In a vacuum furnace, ceramic heater rings, foil shields and tubular spacers are strung on three of these parts, at 17.4 mm radius, and stand 128.8 mm high on a 6 mm tantalum floor plate. The rings and the floor have 1.1 mm holes, the spacers are 1.8 mm outside, and the stack needs 0.3 mm of end play because the rings swell when hot; each part is fixed to the floor and must keep the stack, 0.05 kg in all, from sliding off if the furnace is turned over. Heater wire at up to 1700 °C glows close by, an earthed shield stands at 18.75 mm radius and another part 3.9 mm above the stack, and 600 are needed a year.

Beside wire at 1700 °C a thread or nut would seize, so each rod has a fixed head at the hot end and is welded at the cooler one. Tantalum takes the heat in vacuum and welds to the tantalum floor. The head is upset on straightened wire, which needs only a small die.

The wire is 1 mm, to slide through the 1.1 mm holes. Turned over, the stack's 0.5 N hangs on three rods: 0.17 N on 0.79 mm², or 0.2 MPa.

Under the head the rod measures 136.6 mm: 128.8 for the stack, 0.3 for end play, 6 for the floor and 1.5 standing out behind for the weld. The head is 1.8 mm across, the same as the spacers, so it overlaps a ring's hole by 0.35 mm all round and comes no nearer to the heater wires than the spacers do. It is 0.6 mm high and ends 3 mm below the part above.

CAD program (OpenSCAD, mm):

```openscad
// Tie rod, head up, with z = 0 under the head. The _Z heights count from 150 mm below the floor's top face.

$fn = 96;

FLOOR_T = 6;
FLOOR_TOP_Z = 150;
FLOOR_Z = FLOOR_TOP_Z - FLOOR_T;
BASE_SHIELD_T = 0.2;
BASE_SHIELDS = 4;
RING_T = 1;
TIE_ROD_D = 1;
TIE_ROD_STUB = 1.5;
HEAD_D = 1.8;
HEAD_H = 0.6;
END_PLAY = 0.3;
SHIELD_SPACER_L = 2;
SHORT_SPACER_L = 6.5;
LONG_SPACER_L = 20;
BASE_TOP_Z = FLOOR_TOP_Z + BASE_SHIELDS * (SHIELD_SPACER_L + BASE_SHIELD_T);
RING_PITCH = LONG_SPACER_L + RING_T;
FIRST_RING_Z = BASE_TOP_Z + SHORT_SPACER_L;
MAIN_RING_ZS = [for (n = [0:3]) FIRST_RING_Z + n * RING_PITCH];
LIP_RING_ZS = [for (n = [0:2]) MAIN_RING_ZS[3] + RING_T + SHORT_SPACER_L + n * RING_PITCH];
CAGE_TOP_Z = LIP_RING_ZS[2] + RING_T + END_PLAY;
TIE_ROD_L = CAGE_TOP_Z - FLOOR_Z + TIE_ROD_STUB;
d = TIE_ROD_D;
length = TIE_ROD_L;
head_d = HEAD_D;
eps = 0.01;

module rod() {
    cylinder(d = head_d, h = HEAD_H);
    translate([0, 0, -length])
        cylinder(d = d, h = length + eps);
}

rod();
```
